- Anchors a micro servo's horn to a fixed support, so that the servo and its camera turn around it.
- Datum: the support's outer face and the tilt axis; inward is positive, in mm.
- Support: 6 thick, with an eight-sided hole 24 across flats. Four M2 x 16 screws on a 24 square, their nuts flush with the support's inner face.
- Horn: double arm 18 x 4.4, hub 7.2 across, outer face at +2.6. Two holes 13 apart take 1.7 thread-forming screws.
- The horn's own M2 screw, head 4 across, is driven from outside once all is in place.
- Torque: 0.06 N m in use, 0.18 stalled.
- One a year.

The disc must centre the horn, hold it against turning and let a screwdriver through. An eight-sided spigot, 23.6 across flats and 5.7 long, centres it in the support and stops short of the inner face.

The horn lies in a pocket of its own outline with 0.3 mm of play, cut to +2.6, and two small screws keep it there. At stall the four M2 screws share 0.18 / 0.017 = 11 N, which is little. A 4.8 mm hole along the axis passes the head of the horn's screw.

The disc is 10 mm thick, so a 16 mm screw ends level with the nut. It is 31 mm across, with four lobes that give the screw heads a seat. A shallow ring is sunk in the outer face. It is PETG, printed on that face in 0.1 mm layers, with the pocket open upward so that its outline comes out sharp.

The model, in CadQuery:

```python
"""Drive disc."""

import math
import cadquery as cq

CLEAR = {2: 2.4, 3: 3.4, 4: 4.5, 5: 5.5}  # clearance holes, ISO 273 medium
PILOT = 1.5
LEAD_IN = 0.4
CHEEK_OUT = 24
FRONT_DISC_D, FRONT_DISC_T, FRONT_BOLTS, FRONT_LOBE = 31, 10, 24, 6
FRONT_RECESS = (15, 27, 3)  # a ring in the outer face
SEAT_AF, SEAT_PLAY, SEAT_L = 24, 0.4, 5.7  # eight-sided spigot
SERVO_UP = 6.8
SERVO_COLLAR_H = 4
SERVO_X = 6.4
SPLINE_H = 3
SPLINE_TOP = SERVO_UP + SERVO_COLLAR_H + SPLINE_H
HORN_ARM = (18, 4.4)
HORN_HUB = 7.2
HORN_WEB = 1.2
HORN_PLAY = 0.3
HORN_SCREWS, HORN_ACCESS = 13, 4.8  # two screws hold the horn to its disc; its own is driven through the disc


def front_disc():
    """The disc before the horn's pocket and holes are cut. The origin is in the face that lies on the support; the spigot points to +z."""
    plan = (
        cq.Sketch()
        .circle(FRONT_DISC_D / 2)
        .rarray(FRONT_BOLTS, FRONT_BOLTS, 2, 2)
        .circle(FRONT_LOBE / 2)
        .reset()
        .clean()
        .vertices()
        .filter(lambda v: abs(math.hypot(v.X, v.Y) - FRONT_DISC_D / 2) < 0.01 and abs(v.Y) > 1)
        .fillet(2.5)
        .reset()
    )
    recess = (
        cq.Workplane("XY", origin=(0, 0, -FRONT_DISC_T))
        .circle(FRONT_RECESS[1] / 2)
        .circle(FRONT_RECESS[0] / 2)
        .extrude(FRONT_RECESS[2])
    )
    square = cq.Workplane("XY").box(
        SEAT_AF - SEAT_PLAY, SEAT_AF - SEAT_PLAY, SEAT_L, centered=(True, True, False)
    )
    spigot = (
        square.intersect(square.rotate((0, 0, 0), (0, 0, 1), 45))
        .faces(">Z")
        .chamfer(LEAD_IN)
    )
    return (
        cq.Workplane("XY")
        .placeSketch(plan)
        .extrude(-FRONT_DISC_T)
        .faces("<Z")
        .edges()
        .chamfer(LEAD_IN)
        .cut(recess)
        .union(spigot)
        .rarray(FRONT_BOLTS, FRONT_BOLTS, 2, 2)
        .circle(CLEAR[2] / 2)
        .cutThruAll()
    )


floor = CHEEK_OUT - (SERVO_X + SPLINE_TOP + HORN_WEB)
seat = cq.Workplane("XY", origin=(0, 0, floor))
pocket = (  # the horn lies in here
    seat.slot2D(HORN_ARM[0] + HORN_PLAY, HORN_ARM[1] + HORN_PLAY)
    .extrude(SEAT_L)
    .union(seat.circle((HORN_HUB + HORN_PLAY) / 2).extrude(SEAT_L))
)
disc = front_disc().cut(pocket)
rim = disc.faces(">Z").val().innerWires()[0].Edges()
disc = (
    disc.newObject(rim)
    .chamfer(LEAD_IN)
    .copyWorkplane(seat)
    .pushPoints([(0, 0)])
    .hole(HORN_ACCESS)
    .pushPoints([(-HORN_SCREWS / 2, 0), (HORN_SCREWS / 2, 0)])
    .hole(PILOT, 6)
)

result = disc
```
